Wafers go into a grinder through a front opening of 725 x 365 mm, shut by a door that one hand slides up 325 mm with less than 60 N. From the opening's centre and the front wall's outer face, the door runs upright in two plastic guides whose 2.5 mm grooves lie 3.75 to 6.25 mm deep and reach from 375 to 385.8 mm on either side. On it go a handle with M5 screws 120 mm apart, 20 mm tall and standing out through the opening, a small wire loop for hanging the door up, screwed on 328 mm to the left and 160.5 mm down with two M3 screws 16 mm apart, and behind it a pane of 540 x 290 mm, centred 7.5 mm up. The pane's seat and, at the lower right, the bracket of the door switch's tongue are welded on. These and the other fittings weigh 2.4 kg. A collar round the grinding chamber's mouth starts 21 mm deep. Water splashes the back; 40 doors a year.

The hand force sets the material. In 2 mm aluminium 5052 the sheet weighs 1.1 kg, so the whole door is 3.5 kg, or 34 N. Steel of the same size would add 2.1 kg. Seat and bracket, 0.55 kg in aluminium, would then have to be steel too, to be welded on, which adds another 1.1 kg: 6.7 kg in all, or 66 N, over the limit even without friction. The sheet is laser-cut, bent and, with seat and bracket welded on, powder-coated.

At 770 x 405 mm it laps the opening by 22.5 mm at the sides and 20 mm above and below. Its side edges stay flat and run 10 mm deep in the grooves, with 0.8 mm of play at each side.

Upper and lower edges are folded back for stiffness. They reach 19 mm behind the wall's face, 2 mm short of the collar that the lower one slides past. Both folds end 15 mm before the door's sides, clear of the guides.

The handle's holes are 162 mm below the centre. Lifted by 325 mm, the handle still stops 9.5 mm under the opening's upper edge.

The window, 500 x 250 mm, leaves 20 mm of sheet over the pane's edge.

The part in OpenSCAD (millimetres):

```openscad
// Loading door, drawn about the opening's centre. Its front face is z = 0, 4 mm behind
// the front wall's outer face; z points out of the machine and y up.

$fn = 96;

eps = 0.01;

CLEAR_5 = 5.5;
CLINCH_HOLE_3 = 4.2;  // self-clinching nuts, behind a sheet
SHEET = 2;
BEND = 2;
EDGE_BREAK = 0.3;  // on cut and sawn edges that a hand meets; they are broken by hand before the coat
WINDOW_R = 15;
DOOR_WINDOW = [500, 250];
DOOR_W = 770;
DOOR_H = 405;
DOOR_WINDOW_UP = 7.5;
DOOR_EDGE = DOOR_H - 2 * (SHEET + BEND);
HANDLE_PITCH = 120;
HANDLE_UP = -162;
CATCH_X = -328;
LOOP_UP = -160.5;
LOOP_SCREWS = [-8, 8];
FOLD_DEPTH = 15;
FOLD_INSET = 15;  // from each end of the door to its folds

function arc(c, r, from, to, n = 24) =
    [for (i = [0 : n]) let (a = from + (to - from) * i / n) c + r * [cos(a), sin(a)]];

// The sheet with its two folds, seen along x; the edges of the lips are broken.
module fold_section() {
    half = DOOR_H / 2;
    right = [DOOR_EDGE / 2, -SHEET - BEND];
    left = [-DOOR_EDGE / 2, -SHEET - BEND];
    low = -FOLD_DEPTH;
    e = EDGE_BREAK;
    polygon(concat(
        [[half - e, low], [half, low + e]],
        arc(right, BEND + SHEET, 0, 90),
        arc(left, BEND + SHEET, 90, 180),
        [[-half, low + e], [-half + e, low],
         [-half + SHEET - e, low], [-half + SHEET, low + e]],
        arc(left, BEND, 180, 90),
        arc(right, BEND, 90, 0),
        [[half - SHEET, low + e], [half - SHEET + e, low]]
    ));
}

// The flat sheet, seen along y, with its end edges broken.
module plate_section() {
    x = DOOR_W / 2;
    e = EDGE_BREAK;
    polygon([
        [-x + e, -SHEET], [x - e, -SHEET], [x, -SHEET + e], [x, -e],
        [x - e, 0], [-x + e, 0], [-x, -e], [-x, -SHEET + e]
    ]);
}

module window_corners() {
    for (x = [-1, 1], y = [-1, 1])
        translate([x * (DOOR_WINDOW[0] / 2 - WINDOW_R), y * (DOOR_WINDOW[1] / 2 - WINDOW_R), 0])
            children();
}

// The window's cutter, flared at both faces of the sheet.
module window() {
    flare = EDGE_BREAK + eps;
    hull()
        window_corners()
            translate([0, 0, -SHEET - eps])
                cylinder(r = WINDOW_R, h = SHEET + 2 * eps);
    hull()
        window_corners()
            translate([0, 0, -EDGE_BREAK])
                cylinder(r1 = WINDOW_R, r2 = WINDOW_R + flare, h = flare);
    hull()
        window_corners()
            translate([0, 0, -SHEET - eps])
                cylinder(r1 = WINDOW_R + flare, r2 = WINDOW_R, h = flare);
}

module drill(d) {
    translate([0, 0, -SHEET - eps])
        cylinder(d = d, h = SHEET + 2 * eps);
}

// Its edges are broken, but for the round holes and, behind the front wall,
// the ends of its folds and the short edges beside them.
difference() {
    union() {
        rotate([90, 0, 90])
            linear_extrude(height = DOOR_W - 2 * FOLD_INSET, center = true)
                fold_section();
        // its plain edges run in the guides
        rotate([90, 0, 0])
            linear_extrude(height = DOOR_EDGE, center = true)
                plate_section();
    }

    translate([0, DOOR_WINDOW_UP, 0])
        window();

    for (x = [-HANDLE_PITCH / 2, HANDLE_PITCH / 2])
        translate([x, HANDLE_UP, 0])
            drill(CLEAR_5);

    for (x = LOOP_SCREWS)
        translate([CATCH_X + x, LOOP_UP, 0])
            drill(CLINCH_HOLE_3);
}
```
